This former insulates a control transformer's coil from its core and carries the terminals.

Measure from the core tongue's centre and the window floor. The core is 46 mm deep, with a tongue 32 mm wide. Its windows are 48 mm high and end 32 mm out; the feet leave 5 mm below them. The coil is 44.3 mm long and 12.6 mm thick, 13.3 mm in front.

Terminals at 7.5 mm pitch, centred, four in front and six behind, sit 67.5 mm up against faces 30 mm out. Their snap legs, 5.7 mm wide, drop between 25.9 and 28.6 mm out and hook outward 10.15 mm below the seat. Sleeved leads up to 1.8 mm thick, two at one terminal, rise 25 to 37 mm out.

The coil runs at up to 120 °C. Its 0.5 kg sees 5 g in transit: 25 N. We build 20,000 a year.

The bore is 32.5 x 46.5 mm at mid-height, 0.5 mm over the tongue, inside a wall of up to 1.4 mm. The coil then reaches 30.25 mm from the centre. Flanges 63.5 mm wide cover it and clear the outer legs by 0.25 mm. Two flanges of up to 1.6 mm and the 44.3 mm coil make 47.5 mm, which leaves 0.5 mm in the window.

In front and behind, six ribs each brace the overhanging bottom flange, and the terminal ledges stiffen the top one.

Each ledge has a plate 10 mm high, under which the snap legs hook. Windows below it let the leads through, with a rib between neighbouring terminals. Slots in the top flange are 4.4 mm wide, because two 1.8 mm sleeves share one.

At 20,000 a year I mould it, with two slides for the winding channel and windows. Glass-filled PA6 V0 stays stiff at 120 °C and puts itself out.

The model, in build123d:

```python
"""Bobbin. The origin is on the tongue's centre at the bobbin's mid-height, 23.75 mm above the window floor; the front is toward -Y."""

from math import radians, tan
from build123d import *

DRAFT = 0.6
SLOPE = tan(radians(DRAFT))
CORE_W = 96
STACK = 46
LEG = CORE_W / 6
TONGUE = 2 * LEG
BOBBIN_L, BORE_PLAY, TUBE_WALL, TUBE_R = 47.5, 0.5, 1.4, 1.5
LEAD_IN = 0.8  # at the mouths of the bore
BORE_W, BORE_D = TONGUE + BORE_PLAY, STACK + BORE_PLAY
TUBE_W, TUBE_D = BORE_W + 2 * TUBE_WALL, BORE_D + 2 * TUBE_WALL
FLANGE_W, FLANGE_D, FLANGE_T, FLANGE_R = 63.5, 76, 1.6, 5.5
LEAD_SLOT_W, LEAD_SLOT_PITCH, LEAD_SLOTS = 4.4, 7.8, 6
GUSSET_H, GUSSET_L, GUSSET_PITCH, GUSSETS = 4, 13, 10.6, 6
LEDGE_W, LEDGE_Y, LEDGE_H, NECK_W, NECK_H, BACK_H = 62, 30, 20, 54, 3, 22
WALL_Y, PLATE_H, PLATE_T, RIB, RIB_PROUD, CELLS = 25, 10, 1.3, 1.2, 0.2, 8
COIL_H = BOBBIN_L - 2 * FLANGE_T
PITCH = 7.5
WALL = 1
POCKET_W = PITCH - WALL
PLAY = 0.3
UP = (Align.CENTER, Align.MIN)
DOWN = (Align.CENTER, Align.MAX)


def row(count, pitch):
    return [(k - (count - 1) / 2) * pitch for k in range(count)]


def drafted(sketch, plane, depth, angle=DRAFT):
    """The sketch extruded from the plane, narrowing by the mould's draft."""
    prisms = []
    for face in sketch.faces():
        with BuildPart(mode=Mode.PRIVATE) as prism:
            extrude(plane * face, depth, dir=plane.z_dir)
            draft(prism.faces().filter_by(plane, reverse=True), plane, angle if depth > 0 else -angle)
        prisms += prism.solids()
    return Part(prisms)


def bobbin_bore():
    """The room for the EI 96 tongue, widening to both ends, and for the yoke between the ledges."""
    with BuildSketch() as waist:
        Rectangle(BORE_W, BORE_D)
    with BuildPart() as bore:
        add(drafted(waist.sketch, Plane.XY, BOBBIN_L, -DRAFT))
        with BuildSketch(Plane.XZ), Locations((0, -BOBBIN_L / 2)):
            Trapezoid(BORE_W + 2 * LEAD_IN, LEAD_IN, 45, align=UP)
        extrude(amount=BORE_D / 2, both=True)
        mirror(about=Plane.XY)
        with BuildSketch(Plane.YZ), Locations((0, BOBBIN_L / 2)):
            Trapezoid(BORE_D + 2 * BOBBIN_L * SLOPE, BOBBIN_L / 2, 90 + DRAFT, align=UP)
        extrude(amount=FLANGE_W / 2, both=True)
    return bore.part


def ledge_cells():
    """A cell behind the ledge's plate for each pole's snap arm."""
    with BuildSketch() as cells:
        with Locations((0, -WALL_Y)), GridLocations(PITCH, 0, CELLS, 1):
            Rectangle(POCKET_W + PLAY, LEDGE_Y - PLATE_T - WALL_Y, align=DOWN)
    return drafted(cells.sketch, Plane.XY.offset(BOBBIN_L / 2 + LEDGE_H), -PLATE_H - PLAY)


end, thinning = BOBBIN_L / 2, FLANGE_D / 2 * SLOPE
with BuildSketch() as tube:
    Rectangle(TUBE_W, BOBBIN_L - FLANGE_T)
with BuildSketch() as ledge:
    with Locations((0, end - FLANGE_T / 2)):
        Rectangle(NECK_W, LEDGE_H, align=UP)
    with Locations((0, end + NECK_H)):
        Rectangle(LEDGE_W, BACK_H - NECK_H, align=UP)
with BuildSketch() as windows:
    with Locations((0, end)):
        Rectangle(NECK_W - 2 * RIB, LEDGE_H - PLATE_H, align=UP)
    with Locations((0, end + NECK_H + RIB)):
        Rectangle(CELLS * PITCH - RIB, LEDGE_H - PLATE_H - NECK_H - RIB, align=UP)
    with GridLocations(PITCH, 0, CELLS - 1, 1):
        Rectangle(RIB, end + LEDGE_H, align=UP, mode=Mode.SUBTRACT)
with BuildSketch() as lead_slots:
    with Locations((0, end)), GridLocations(LEAD_SLOT_PITCH, 0, LEAD_SLOTS, 1):
        Rectangle(LEAD_SLOT_W, 2 * FLANGE_T)
with BuildPart() as part:
    # front half of the tube and flanges
    add(drafted(tube.sketch, Plane.XZ, TUBE_D / 2))
    fillet(part.faces().sort_by(Axis.Y)[0].edges().filter_by(Axis.Z), TUBE_R)
    with BuildSketch(Plane.YZ):
        Polygon((0, COIL_H / 2), (0, end), (-FLANGE_D / 2, end), (-FLANGE_D / 2, COIL_H / 2 + thinning), align=None)
        mirror(about=Plane.XZ)
    extrude(amount=FLANGE_W / 2, both=True)
    fillet(part.edges().filter_by(Axis.Z).group_by(Axis.Y)[0], FLANGE_R)
    # terminal ledge, stepped down from its back wall
    add(drafted(ledge.sketch, Plane.XZ.offset(BORE_D / 2), LEDGE_Y - BORE_D / 2))
    with Locations((0, -WALL_Y, end + LEDGE_H)):
        Box(LEDGE_W, LEDGE_Y, BACK_H, align=(*DOWN, Align.MIN), mode=Mode.SUBTRACT)
    add(drafted(windows.sketch, Plane.XZ.offset(LEDGE_Y), WALL_Y - LEDGE_Y), mode=Mode.SUBTRACT)
    add(ledge_cells(), mode=Mode.SUBTRACT)
    with Locations((0, -LEDGE_Y, end + LEDGE_H - PLATE_H / 2)), GridLocations(PITCH, 0, CELLS, 1):
        Box(PITCH - RIB - PLAY, 2 * RIB_PROUD, PLATE_H + RIB, mode=Mode.SUBTRACT)
    add(drafted(lead_slots.sketch, Plane.XZ.offset(WALL_Y), FLANGE_D / 2, -DRAFT), mode=Mode.SUBTRACT)
    # ribs under the bottom flange
    with BuildSketch(*[Plane.YZ.offset(x) for x in row(GUSSETS, GUSSET_PITCH)]):
        with Locations((-BORE_D / 2, -end)):
            Polygon((0, 0), (-GUSSET_L, 0), (-RIB, -GUSSET_H), (0, -GUSSET_H), align=None)
    extrude(amount=RIB / 2, both=True)
    flanks = part.faces().filter_by(Axis.X).filter_by_position(Axis.Z, -end - GUSSET_H, -end)
    draft(flanks, Plane((0, 0, -end), z_dir=(0, 0, -1)), DRAFT)
    mirror(about=Plane.XZ)
    add(bobbin_bore(), mode=Mode.SUBTRACT)

result = part.part
```
